Inside the neck of a printed plastic leg socket, we need an anchor for the adapter below it. The adapter's upper face is the datum. Four M6 x 16 countersunk screws come up through its 4.5 mm flange, on a 36 mm square, and their tension must not rest on plastic, which creeps.

The socket's solid floor can be up to 21 mm thick and can have any holes and pocket that you need; the neck is 68 mm across. The limb's inner socket begins 28 mm above the datum. Seawater that gets into the neck has to run down through the middle.

A step puts 1230 N on a line 99 mm ahead of the centre; once in its life the leg sees 4025 N there. The anchor has to keep the socket from turning as well. Fifty a year.

The screws should pull metal against metal, so plate and posts are one piece of 6061-T6. It is milled in one set-up, which leaves all four posts level, and then anodised against salt water.

The posts are 12 mm in diameter and 21 high, and pass through the plastic floor to the adapter. The plate on top is 50 mm square and 6 thick, so it ends at 27 mm, just under the inner socket. Its square outline and the posts key it against turning.

A step makes 122 N m. Shared by two posts over 36 mm, that is 1.7 kN each, or 20 MPa in the 85 mm² round the thread. The single overload gives about 65 MPa; with the plate's own bending I estimate up to 130, against a yield of 240.

The M6 threads are 14 mm deep, since the screws enter by 11.5. A fillet of 0.5 eases each post's root. A 30 mm bore lets the water down.

The part in build123d (millimetres):

```python
"""Socket plate."""

from build123d import *

FACE_PITCH = 36
PLATE_T = 6
PLATE_CORNER_R = 7
PLATE_BORE = 30
POST_D, POST_H, POST_ROOT, POST_THREAD = 12, 21, 0.5, 14
UP = (Align.CENTER, Align.CENTER, Align.MIN)


def face_square(corner):
    """The square round the four M6, with corners of that radius."""
    with BuildSketch(mode=Mode.PRIVATE) as square:
        RectangleRounded(FACE_PITCH + 2 * corner, FACE_PITCH + 2 * corner, corner)
    return square.sketch


square = face_square(PLATE_CORNER_R)
with BuildPart() as plate:
    extrude(Pos(0, 0, POST_H) * square, amount=PLATE_T)
    with GridLocations(FACE_PITCH, FACE_PITCH, 2, 2):
        Cylinder(POST_D / 2, POST_H, align=UP)
    fillet([edge for edge in plate.edges().filter_by(GeomType.CIRCLE).filter_by_position(Axis.Z, 1, POST_H) if edge.is_closed], POST_ROOT)
    Hole(PLATE_BORE / 2)
    with GridLocations(FACE_PITCH, FACE_PITCH, 2, 2):
        Hole(3, POST_THREAD)  # M6

result = plate.part
```
